Design the fixed rail of a crossed roller guide for an air slide with 10.5 mm of travel. Datum: front end, midway between the roller lines; y back, z toward the body.

- Rollers 4 mm across and 3.8 mm long, leaning 45° in turn, on lines at x ±10.6. Worst roller load 1,330 N. Each row is pushed in from the rear; its cage is 72 mm long and moves 5.25 mm.
- The body's seat is 20 mm wide, with its floor at z 6, and starts at y 5. M5 screws come from the body at y 11.5 and 46.5.
- M5 mounting screws with 8.5 mm heads must pass at y 24 and 64.
- The moving end plate's window, 21.5 x 12 mm and centred at z 0.3, slides over the first 3 mm. The plate can sit 0.25 mm off.
- The table's deck passes at z −4.5, the guides at x ±11.2.
- A retaining plate on each end, with M3 screws at x ±5.5.
- Greased, dry surroundings; 3,000 a year.

1,330 N on a roller with 2.4 mm of contact gives about 3,200 MPa, so the raceways must be hard. I mill the rail from O1 tool steel, harden it to 60 HRC and grind foot, sides and grooves.

The length follows from the cage: 72 mm, plus 5.25 mm of motion, plus 0.75 mm of creep, makes 78 mm. The 90 degree grooves have a 1 mm relief at the bottom for the grinding wheel, and a funnel at each end leads the rollers in.

A height of 10 mm leaves 0.5 mm over the table's deck. The holes for the mounting screws are 9.5 mm, which passes the heads and keeps 3 mm of steel to each groove.

The foot would clear the end plate's window by only 0.3 mm, and the plate can use up 0.25 of that. So the first 5 mm of the rail are stepped down by 1 mm.

The model, in build123d:

```python
"""Centre rail. Origin: on the front end, midway between the roller lines."""

from math import radians, tan
from build123d import *

SET_IN = 2  # the slide is drawn this far short of fully home
FIT = 0.05  # play of running and locating fits, taken off the shaft
MOUTH = 0.2  # chamfer at plain holes
LEAD_ANGLE = 30  # of the funnels that lead the rollers in
LEAD = tan(radians(LEAD_ANGLE))
PITCH = {3: 0.5, 4: 0.7, 5: 0.8, 6: 1, 10: 1}
THREAD_MOUTH = 0.4
PLATE_T = 10
BUMPER_HEAD_T = 2
BODY_Z0 = 16
BODY_Y = PLATE_T + BUMPER_HEAD_T + SET_IN
MOUNT_YS = (19, 59)
RAIL_SCREW_YS = (6.5, 41.5)
ROLLER_Z = 10.5  # height of the roller lines above the table's outer face, from which BODY_Z0 is measured too
ROLLER_D = 4
RAIL_W, RAIL_Y = 20, 9
RAIL_H, RAIL_L, RAIL_SEAT, RAIL_GAP, RAIL_ACCESS_D = 10, 78, 0.5, 1.2, 9.5
RAIL_FOOT = BODY_Z0 + RAIL_SEAT - ROLLER_Z
RAIL_NOSE = BODY_Y - RAIL_Y
RAIL_STEP, RAIL_STEP_R = 1, 0.5  # the lower nose enters the window wherever the end plate sits on its screws
ROLLER_X = (RAIL_W + RAIL_GAP) / 2
VEE_RELIEF_W, VEE_RELIEF = 1, 2.8  # run-out for the grinding wheel
VEE_LEAD, VEE_LEAD_R = 0.5, 1.5  # funnel at both ends of each groove
STOPPER_XS = (-5.5, 5.5)
STOPPER_THREAD = 5
UP = (0, 0, 0)
FRONT = (90, 0, 0)
REAR = (-90, 0, 0)


def facing(way, points):
    return Locations(*[Location(point, way) for point in points])


def drill_depth(d, thread):
    """How deep the tap drill goes for a blind thread."""
    return thread + 1.5 * PITCH[d]


def tapped_hole(d, depth, blind=True):
    CounterSinkHole(d / 2, d / 2 + THREAD_MOUTH, depth, 90)
    if blind:
        Hole((d - PITCH[d]) / 2, drill_depth(d, depth))


def plain_hole(d, depth):
    Hole(d / 2, depth)
    Cone(d / 2 - MOUTH, d / 2 + MOUTH, 2 * MOUTH, align=(Align.CENTER, Align.CENTER, Align.MAX), mode=Mode.SUBTRACT)


def roller_way():
    """Cuts the square way of one roller row, with its wheel reliefs, from a section."""
    Rectangle(ROLLER_D, ROLLER_D, rotation=45, mode=Mode.SUBTRACT)
    Rectangle(2 * VEE_RELIEF, VEE_RELIEF_W, mode=Mode.SUBTRACT)


def vee_funnel():
    """The room that leads a roller row into the end of its way."""
    side = ROLLER_D + 2 * VEE_LEAD
    with BuildPart() as funnel:
        with BuildSketch():
            RectangleRounded(side, side, VEE_LEAD_R, rotation=45)
        extrude(amount=-2 * VEE_LEAD / LEAD, taper=LEAD_ANGLE)
    return funnel.part


funnel = vee_funnel()
with BuildPart() as rail:
    with BuildSketch(Plane.XZ):
        with Locations((0, RAIL_FOOT)):
            Rectangle(RAIL_W - FIT, RAIL_H, align=(Align.CENTER, Align.MAX))
        with Locations((-ROLLER_X, 0), (ROLLER_X, 0)):
            roller_way()
    extrude(amount=-RAIL_L)
    with BuildSketch(Plane.YZ):  # step on the nose
        with Locations((0, RAIL_FOOT)):
            RectangleRounded(2 * RAIL_NOSE, 2 * RAIL_STEP, RAIL_STEP_R)
    extrude(amount=RAIL_W / 2, both=True, mode=Mode.SUBTRACT)
    chamfer(rail.edges().group_by(Axis.Z)[-1], MOUTH)  # leads the foot into its seat
    with facing(UP, [(0, RAIL_NOSE + y, RAIL_FOOT) for y in RAIL_SCREW_YS]):
        tapped_hole(5, RAIL_H, blind=False)
    with facing(UP, [(0, RAIL_NOSE + y, RAIL_FOOT) for y in MOUNT_YS]):  # the heads of M5 mounting screws pass here
        plain_hole(RAIL_ACCESS_D, RAIL_H)
    for way, y in ((FRONT, 0), (REAR, RAIL_L)):
        with facing(way, [(x, y, 0) for x in STOPPER_XS]):
            tapped_hole(3, STOPPER_THREAD)
        with facing(way, [(x, y, 0) for x in (-ROLLER_X, ROLLER_X)]):
            add(funnel, mode=Mode.SUBTRACT)

result = rail.part
```
